Over a freezer's display and keys goes one clear cover that keeps wiped-on detergent and ethanol out, yet lets the keys work through it.

It lies on a flat panel; all positions are from the panel's centre. The flat is 54.8 mm high. A key switch with a 22 mm head sits at (-125, -6).

- Keys: 13 mm square at (53, 0), and triangles at (53, ±14.5), 15 wide and 14 high before their R1 corners, pointing away from it, their bases 10 from its centre. All stand 0.8 mm proud and go in by 0.65 mm, with about 2 to 5 N.
- Display window: 49 x 19 at (3, 0).
- Thermometer window: a bar 5 x 34 at (-35, 2), with a 12 mm bulb at (-35, -16).

Users should find keys and windows by touch. 3,000 a year.

To keep liquid out there should be no hole at all, so this is a single foil of clear polyether polyurethane (TPU), 0.3 mm thick, stuck down round the controls. It is soft, at about 50 MPa, bends many times, and the polyether kind stands wet wiping.

A flat foil would have to stretch over keys that stand 0.8 mm proud. I emboss it hot instead, with a 0.8 mm dome over each key. The dome's 45 degree sides start 1.2 mm outside the key and end 0.4 mm outside it. The foil has to flex when the key goes in, mostly across the dome's top, and rests on the key when it is up. About 1 mm of flat foil stays between neighbouring domes.

Polyester (PET) stands alcohol better, but is too stiff for the keys. Taken as a clamped round plate 14.6 mm across, of 0.3 mm PET at 4000 MPa, the square key's dome needs about 6 N in its middle just to bend in by 0.65 mm. That is twice the foil's thickness, so it must stretch too, which brings it to about 12 N if the dome's sides give freely and 19 N if they hold. That is more than the 2 to 5 N for the whole key, and the smaller triangles need more still. Thinner polyester does not cure it: at 0.15 mm the square dome still takes 4 to 7 N, without the switch under it.

The polyurethane is an eightieth as stiff, and takes about 0.2 N, or under 0.5 N on the triangles, which leaves nearly all of the key's force to the switch. But it stands alcohol less well than polyester, so the film chosen must first be wiped with ethanol many times, and stay clear and flat.

The display and thermometer get lower domes, 0.4 mm, so fingers can tell them from keys. The foil is trimmed to 161 x 54 mm, centred 12.5 mm right of the panel's middle. That covers the openings for keys and windows, fits the flat, and stays well clear of the key switch.

CAD program (OpenSCAD, mm):

```openscad
// Overlay.

$fn = 96;

WALL = 2.2;
DISPLAY_X = 3;
DISPLAY_W = 49;
DISPLAY_H = 19;
BAR_X = -35;
KEYS_X = 53;
KEY_PITCH = 14.5;
OVERLAY_X = 12.5;
OVERLAY_W = 161;
OVERLAY_H = 54;
FOIL = 0.3;  // clear polyether TPU of about 50 MPa; polyester is too stiff for the keys
EMBOSS = 0.8;
eps = 0.01;

// A 45 degree cone of radius r at z = 0, its foot sunk by eps.
module frustum(r, h) {
    translate([0, 0, -eps])
        cylinder(h = h + eps, r1 = r + eps, r2 = r - h);
}

// A convex plateau with 45 degree flanks; r is the corner radius at z = 0.
module plateau(centres, r, h) {
    hull()
        for (p = centres)
            translate(p) frustum(r, h);
}

function corners(x, y) = [[-x, -y, 0], [x, -y, 0], [x, y, 0], [-x, y, 0]];

module button(arrow, grow) {
    // centres of the arrow's corner arcs, of radius 1
    tip = 9.5 - norm([7.5, 14]) / 7.5;
    foot = -4.5 + 1;
    half = (tip - foot) * 7.5 / 14;
    plateau(arrow ? [[-half, foot, 0], [half, foot, 0], [0, tip, 0]] : corners(5.5, 5.5),
            1 + grow, EMBOSS);
}

module readouts(grow) {
    h = EMBOSS / 2;
    translate([DISPLAY_X, 0, 0])
        plateau(corners(DISPLAY_W / 2 - 1, DISPLAY_H / 2 - 1), 1 + grow, h);

    // the thermometer
    bar = 2.5 + grow;
    bulb = 6 + grow;
    neck = sqrt(bulb * bulb - bar * bar);
    translate([BAR_X, 2, 0]) {
        plateau([[0, -14.5, 0], [0, 14.5, 0]], bar, h);
        translate([0, -18, 0]) {
            frustum(bulb, h);
            // conical flanks in the two inner corners between bar and bulb
            difference() {
                translate([0, 0, -eps])
                    linear_extrude(h + eps)
                        polygon([[0, 0], [bar, neck], [-bar, neck]]);
                for (x = [-bar, bar])
                    translate([x, neck, 0])
                        cylinder(h = h + eps, r1 = 0, r2 = h + eps);
            }
        }
    }
}

// All that lies under the keypad's foil (t = 0), or under its face (t = FOIL).
module overlay_form(t) {
    grow = EMBOSS + 0.4 * (1 + t);
    translate([OVERLAY_X - OVERLAY_W / 2 - 20, -OVERLAY_H / 2 - 20, -10])
        cube([OVERLAY_W + 40, OVERLAY_H + 40, 10 + t]);
    translate([0, 0, t]) {
        translate([KEYS_X, KEY_PITCH, 0]) button(true, grow);
        translate([KEYS_X, -KEY_PITCH, 0]) rotate([0, 0, 180]) button(true, grow);
        translate([KEYS_X, 0, 0]) button(false, grow);
        readouts(0.5 + 0.4 * t);
    }
}

module foil() {
    difference() {
        intersection() {
            overlay_form(FOIL);
            translate([OVERLAY_X, 0, 0])
                cube([OVERLAY_W, OVERLAY_H, 2 * WALL], center = true);
        }
        overlay_form(0);
    }
}

foil();
```
